A 4 mm steel connector plate, 114 x 144 mm with 5 mm corners, closes the back of a robot's base, and this gasket has to keep coolant out of the joint to IP67 between 0 and 45 °C. Measured from the plate's centre, the machined aluminium seat has an opening of 92 x 124 mm with 9 mm corners, and six M4 screws at x = ±52 and y = 0 and ±65 pull the plate straight onto the gasket, with no spacers. Two M4 screws of the connector come through the plate at x = -40 and -8, y = -65.5; their ends are flush with its back and their threads are sealed. The plate comes off for service and goes back on the same gasket; the yearly need is 800.

With no spacers, the gasket itself must bear the screws' pull. Soft foam would be crushed flat, so this is NBR of 50 Shore A, which also stands up to oily coolant. It is 3 mm thick and is squeezed to 2.4 mm at the screws. Over its 4050 mm² that takes about 1.5 MPa, or 1 kN a screw, so the screws are tightened to only 0.8 N m. The plate bows between the end screws, 104 mm apart, and leaves about 0.3 mm of squeeze, a tenth of the thickness, in the middle of the ends. There the rubber still presses with some 0.7 MPa, and the metre of water that IP67 asks for with 0.01 MPa, so it stays out.

A 1 mm gasket would miss IP67. To squeeze it to 0.8 mm between dry faces, even in this soft NBR, takes more than 8 MPa, or 34 kN, and six M4 screws of class 8.8 give some 24 kN; in the middle of the ends the plate would hardly press on it. At 2 mm only 0.1 mm of squeeze would be left there, which a slightly bent plate can use up. The plate's screws, M4 x 12, still reach 5.6 mm into the seat.

A steel-rule die cuts it from strip in one stroke, holes included. The outside follows the plate. The window is 96 x 128 mm, 2 mm clear of the opening on every side, so that no rubber hangs into it except beside the middle screws. This leaves a frame 9 mm wide at the sides and 8 mm at the ends. At the lower end the connector's two screws take the inner 3.5 mm of that and leave 4.5 mm to seal.

At the sides the screws stand only 4 mm from the window's edge, and a 4.5 mm hole would leave 1.75 mm of rubber. The window therefore steps round each screw at a radius of 5.8 mm, which leaves 3.55 mm. Beside the middle screws the rubber then ends only 0.2 mm from the opening, and bulges a little into it when squeezed, which does no harm.

The part in CadQuery (millimetres):

```python
"""Connector gasket."""

import cadquery as cq


def grid(us, vs):
    return [(u, v) for u in us for v in vs]


CLEAR = {3: 3.4, 4: 4.5, 5: 5.5, 6: 6.6, 8: 9, 10: 11}
HEAD = {3: (5.5, 2.5), 4: (7, 3), 5: (8.5, 4), 6: (10, 5), 8: (13, 6), 10: (16, 8)}  # ISO 4762: head, key
PANEL, PANEL_Z, PANEL_WINDOW = (114, 144, 4), 78, (92, 124, 9)
PANEL_SCREWS = grid((-52, 52), (PANEL_Z - 65, PANEL_Z, PANEL_Z + 65))
PANEL_GASKET = 3  # free; squeezed to 2.4 at the screws


def oblong(length, width, r, thickness):
    return cq.Workplane("XY").rect(length, width).extrude(thickness).edges("|Z").fillet(r)


def gasket(outer, inner, spots, m, thickness):
    lands = cq.Workplane("XY").pushPoints(spots).circle(HEAD[m][0] / 2 + 2.3).extrude(thickness)
    window = inner.cut(lands)
    return (
        outer.cut(window)
        .faces(">Z")
        .workplane(origin=(0, 0, 0))
        .pushPoints(spots)
        .hole(CLEAR[m])
    )


PANEL_SPOTS = [(y, z - PANEL_Z) for y, z in PANEL_SCREWS]
thickness = PANEL_GASKET

result = gasket(
    oblong(*PANEL[:2], 5, thickness),
    oblong(PANEL_WINDOW[0] + 4, PANEL_WINDOW[1] + 4, 2, thickness),
    PANEL_SPOTS,
    4,
    thickness,
)
```
